A prosthetic foot's carbon leaf spring has to be joined to an upright shock cylinder of 40 mm diameter, and this part stands between them. Measure from the cylinder's axis at the joint's mid-height, x forward, z up. The leaf is 44 mm wide and 10 mm thick, with its front face at x = -27 and its top edge at z = 15.5; it runs on downward. A 5 mm backing plate of the same width and top edge lies behind it. The 25 mm long screws through both are two M8 at y = ±14.5, z = 8, and two M6 at y = ±14.5, z = -12, and their tips reach x = -17. In front, a curved cap with its face at x = -5.6 closes on the cylinder with six M4 screws at y = ±25, z = -12, 0 and 12. Push-off bends the leaf with 150 N m and pulls its top rearward. It is worn in rain, and 1,500 are needed a year.

The part must grip a round body in front and hold a flat one behind, so I mill it as one block of aluminium 6061-T6, 58 mm wide, 39 mm high and 38.6 mm deep. A 143 degree arc of the 40 mm bore lies in its front. The front face stops at x = -6.4, which leaves 0.8 mm to the cap, so that the screws pinch the cylinder before the faces meet. The milled part is anodised all over, since bare aluminium corrodes against carbon in the rain.

The leaf lies in a 48 mm channel with 2 mm free on each side. 7 mm of metal remains between its seat and the bore. Over the 20 mm between the screw rows, 150 N m puts about 3.8 kN on each M8. Their holes run out into the bore, which gives about 10 mm of full thread, and the M8 tips clear the cylinder by about 0.4 mm. A 25 mm screw may come up to 0.42 mm too long, so only M8s that measure 25 mm or less go in. A thin leaf or plate lets them in further, so once they are tight, and before the cylinder is laid in, a straightedge is slid round along the bore, and any tip that it touches is ground back. The channel is closed at the top by a 3 mm lip, and the outside edges are bevelled. Those on the rear corners are 4 mm, since 5 mm bevels would take the whole thickness of the channel's 5 mm walls, and leave a sharp 45 degree edge down each side that can cut a hand. 4 mm leaves a 1 mm flat, and its edges are broken by 0.3 mm before the part is anodised.

The model, in FreeCAD:

```python
"""Clamp saddle, about the cylinder's axis at the joint's mid-height. CLAMP_Z, LEAF_TOP and the heights in LEAF_ROWS count from the knee's axis, 305.5 above that."""

import FreeCAD as App
import Part
from FreeCAD import Vector

PITCH = {2: 0.4, 3: 0.5, 4: 0.7, 5: 0.8, 6: 1, 8: 1.25}
CYLINDER_D = 40
CLAMP_Z = -305.5
CLAMP_H = 39
CLAMP_W = 58
CLAMP_BACK = -45
CLAMP_SPLIT = -6
CLAMP_GAP = 0.8
CLAMP_CORNER, CLAMP_EDGE, CLAMP_BEVEL, CLAMP_BAND = 4, 3, 1.5, (1, -8, 9)  # the corner leaves the channel's walls a 1 mm flat, its edges broken by 0.3 (not drawn); the sides' sunk band: depth, from, to
CLAMP_SCREW_Y, CLAMP_SCREW_PITCH, CLAMP_TAP = 25, 12, 11
LEAF_X = -27
LEAF_W = 44
LEAF_TOP = -290
LEAF_TAP = 21
LEAF_ROWS, LEAF_SCREW_Y = {8: -297.5, 6: -317.5}, 14.5  # thread and height; an M8 takes 3.8 kN at push-off under 12 kN of preload, and 12.3 of its 29 kN at the ultimate load
FORWARD = Vector(1, 0, 0)
BACKWARD = Vector(-1, 0, 0)


def prism(points, direction):
    """The solid of a closed outline, extruded along direction."""
    return Part.Face(Part.makePolygon(points + points[:1])).extrude(direction)


def across(profile, width):
    """The solid of a profile of (x, z), width wide about y = 0."""
    return prism([Vector(x, -width / 2, z) for x, z in profile], Vector(0, width, 0))


def edges_along_x(shape):
    return [e for e in shape.Edges if abs(e.tangentAt(e.FirstParameter).x) > 0.99]


def rounded_box(length, width, height, corner, radius):
    """A box with its edges along X rounded."""
    box = Part.makeBox(length, width, height, corner)
    return box.makeFillet(radius, edges_along_x(box))


def drill(shape, places, out, d, depth):
    """Holes that open toward out."""
    return shape.cut([Part.makeCylinder(d / 2, depth, place, out * -1) for place in places])


def tap(shape, places, out, size, depth):
    """Blind threads, drilled two pitches deeper."""
    shape = drill(shape, places, out, size, depth)
    return drill(shape, places, out, size - PITCH[size], depth + 2 * PITCH[size])


CLAMP_SCREWS = [(y * CLAMP_SCREW_Y, z * CLAMP_SCREW_PITCH) for y in (-1, 1) for z in (-1, 0, 1)]
LEAF_HOLES = {size: [(side * LEAF_SCREW_Y, z) for side in (-1, 1)] for size, z in LEAF_ROWS.items()}
SADDLE_FACE = CLAMP_SPLIT - CLAMP_GAP / 2

half, high, (deep, low, top) = CLAMP_W / 2, CLAMP_H / 2, CLAMP_BAND
part = Part.makeBox(SADDLE_FACE - CLAMP_BACK, CLAMP_W, CLAMP_H, Vector(CLAMP_BACK, -half, -high))
part = part.makeChamfer(CLAMP_EDGE, edges_along_x(part))

outline = [(CLAMP_BACK, CLAMP_CORNER - half), (CLAMP_BACK + CLAMP_CORNER, -half), (0, -half), (0, half), (CLAMP_BACK + CLAMP_CORNER, half), (CLAMP_BACK, half - CLAMP_CORNER)]
part = part.common(prism([Vector(x, y, -high) for x, y in outline], Vector(0, 0, CLAMP_H)))
part = part.common(across([(CLAMP_BACK, CLAMP_BEVEL - high), (CLAMP_BACK + CLAMP_BEVEL, -high), (0, -high), (0, high), (CLAMP_BACK + CLAMP_BEVEL, high), (CLAMP_BACK, high - CLAMP_BEVEL)], CLAMP_W))
part = part.cut(Part.makeCylinder(CYLINDER_D / 2, CLAMP_H + 2, Vector(0, 0, -high - 1)))

for y in (-half - 10 + deep, half - deep):
    part = part.cut(rounded_box(-CLAMP_BACK, 10, top - low, Vector(CLAMP_BACK, y, low), 3.2))

# the leaf's channel, closed at the top
channel_top = LEAF_TOP - CLAMP_Z + 1
part = part.cut(rounded_box(-CLAMP_BACK, LEAF_W + 4, 2 * CLAMP_H, Vector(LEAF_X + CLAMP_BACK, -LEAF_W / 2 - 2, channel_top - 2 * CLAMP_H), 3.2))

for size, spots in LEAF_HOLES.items():
    part = drill(part, [Vector(LEAF_X, y, z - CLAMP_Z) for y, z in spots], BACKWARD, size, LEAF_TAP)
part = tap(part, [Vector(SADDLE_FACE, y, z) for y, z in CLAMP_SCREWS], FORWARD, 4, CLAMP_TAP)

result = part.removeSplitter()
Part.show(result)
```
